The lowest tray of a food robot lies loose on a carrier, and that carrier is your part. Measure from the tray's centre, x sideways.

Under the centre is a single load cell, 30 mm wide, with two M6 threads at x ±7.5 and a 30 × 24 mm spacer on top. The tray is an oval moulding of 442 × 431 mm. Its rim hangs 4.5 mm below the underside of its floor and must locate it sideways; inside the rim the room is about 434 × 423 mm. The tray's floor lies flat on your part, so nothing may stand up.

Two drip cups hang below at x ±142. Their flanges are 75 × 113 mm, and with the tray off they must lift straight out. Four stops stand 2 mm underneath at (±150, ±100) and catch the carrier when somebody leans on the tray.

The payload is 10 kg, anywhere on the tray. Food and cleaning water get here. 2,000 a year.

A full plate would trap the cups, so the carrier is cut down to a spider: a middle, a spine fore and aft, and four arms that reach the rim over the stops. The side bays begin at x 98 and are 128 mm wide, which clears each cup's flange by over 6 mm.

It is laser cut from 5 mm 5052 aluminium. With 100 N near the tip of one arm, the lever to its root is about 107 mm. The arm is 66 mm wide there, so the stress is 10,700 / (66 × 25 / 6) = 39 MPa, far below yield.

The middle works harder, because only the spacer holds it. From the same load to the spacer's edge the lever is about 210 mm, and seen from that arm the spacer is 34 mm wide. If a strip of that width carried everything, the stress would be 21,000 / (34 × 25 / 6) = 148 MPa. The plate on both sides shares the load, so the true figure is lower. The sheet must be temper H32, which yields at about 193 MPa; soft 5052 won't do.

The outer edges follow the tray's oval with about 0.6 mm of play under the rim, so the tray drops on and stays put. Both M6 holes are countersunk to leave the top flat. Bare 5052 stands up to wet cleaning.

Hands reach through the side bays to lift out the cups, and the laser leaves the edges there sharp. So the plate is brushed after cutting, which breaks all cut edges by 0.3 to 0.5 mm, on both faces. The program draws this round the whole outline, as a chamfer of 0.4 mm.

CAD program (CadQuery, mm):

```python
"""Tray spider. It carries the bottom tray on its load cell, and leaves the drip cups free to lift out. A stop stands under each arm."""

import math
import cadquery as cq

BOTTOM_TRAY = (221, 215.5, 560, 140, 1500)
CELL_PITCH = 15
SPIDER_EDGE, SPIDER_ARM, SPIDER_SPINE = -4.5, (64, 130), (98, 30)
PLATE_T = 5
EDGE_BREAK = 0.4            # hands reach past the edges to the drip cups; brushed after cutting, 0.3 to 0.5
CLEAR = {3: 3.4, 4: 4.5, 5: 5.5, 6: 6.6}        # clearance holes
SUNK_HEAD = {4: 8.96, 6: 13.44}                 # ISO 10642


def sin(a):
    return math.sin(math.radians(a))


def cos(a):
    return math.cos(math.radians(a))


def both(points):
    """The points and their mirror images across x = 0."""
    return [(s * p[0], *p[1:]) for p in points for s in (1, -1)]


def four(x, y):
    return both([(x, y), (x, -y)])


def oval(a, b, flank, corner, end):
    """The tangent arcs (x, y, radius, from, to) of a three-radius oval; the angles are those of the outward normal."""
    d, p, q = math.hypot(flank - a, end - b), flank - corner, end - corner
    t = math.degrees(math.atan2(b - end, flank - a) + math.acos((p * p + d * d - q * q) / (2 * p * d)))
    x, y = a - flank + p * cos(t), p * sin(t)
    u = math.degrees(math.atan2(y - b + end, x))
    half = [(a - flank, 0, flank, -t, t), (x, y, corner, t, u), (0, b - end, end, u, 180 - u), (-x, y, corner, 180 - u, 180 - t)]
    return half + [(-x, -y, r, s + 180, e + 180) for x, y, r, s, e in half]


def oval_plate(arcs, offset, thickness):
    def on_arc(arc, angle):
        x, y, r = arc[:3]
        return x + (r + offset) * cos(angle), y + (r + offset) * sin(angle)
    outline = cq.Workplane("XY").moveTo(*on_arc(arcs[0], arcs[0][3]))
    for arc in arcs:
        s, e = arc[3:]
        outline = outline.threePointArc(on_arc(arc, (s + e) / 2), on_arc(arc, e))
    return outline.close().extrude(thickness)


def cell_screws(y):
    return both([(CELL_PITCH / 2, y)])


(near, far), (waist, tip) = SPIDER_ARM, SPIDER_SPINE


def is_tip_corner(edge):
    """The corners where the bays run out through the oval."""
    c = edge.Center()
    on_bay = min(abs(abs(c.y) - near), abs(abs(c.y) - far), abs(abs(c.x) - tip)) < 0.01
    return on_bay and math.hypot(c.x, c.y) > 200


side_bays = (
    cq.Workplane("XY")
    .pushPoints(both([(waist + 100, 0)]))
    .rect(200, 2 * near)
    .extrude(PLATE_T)
    .edges("|Z")
    .fillet(14)
)
corner_bays = (
    cq.Workplane("XY")
    .pushPoints(four(tip + 150, far + 100))
    .rect(300, 200)
    .extrude(PLATE_T)
    .edges("|Z")
    .fillet(25)
)

spider = (
    oval_plate(oval(*BOTTOM_TRAY), SPIDER_EDGE, PLATE_T)
    .cut(side_bays)
    .cut(corner_bays)
    .edges("|Z")
    .filter(is_tip_corner)
    .fillet(5)
)
spider = spider.faces("<Z or >Z").edges().chamfer(EDGE_BREAK)
spider = (
    spider.faces(">Z")
    .workplane(origin=(0, 0, PLATE_T))
    .pushPoints(cell_screws(0))
    .cskHole(CLEAR[6], SUNK_HEAD[6], 90)
)

result = spider
```
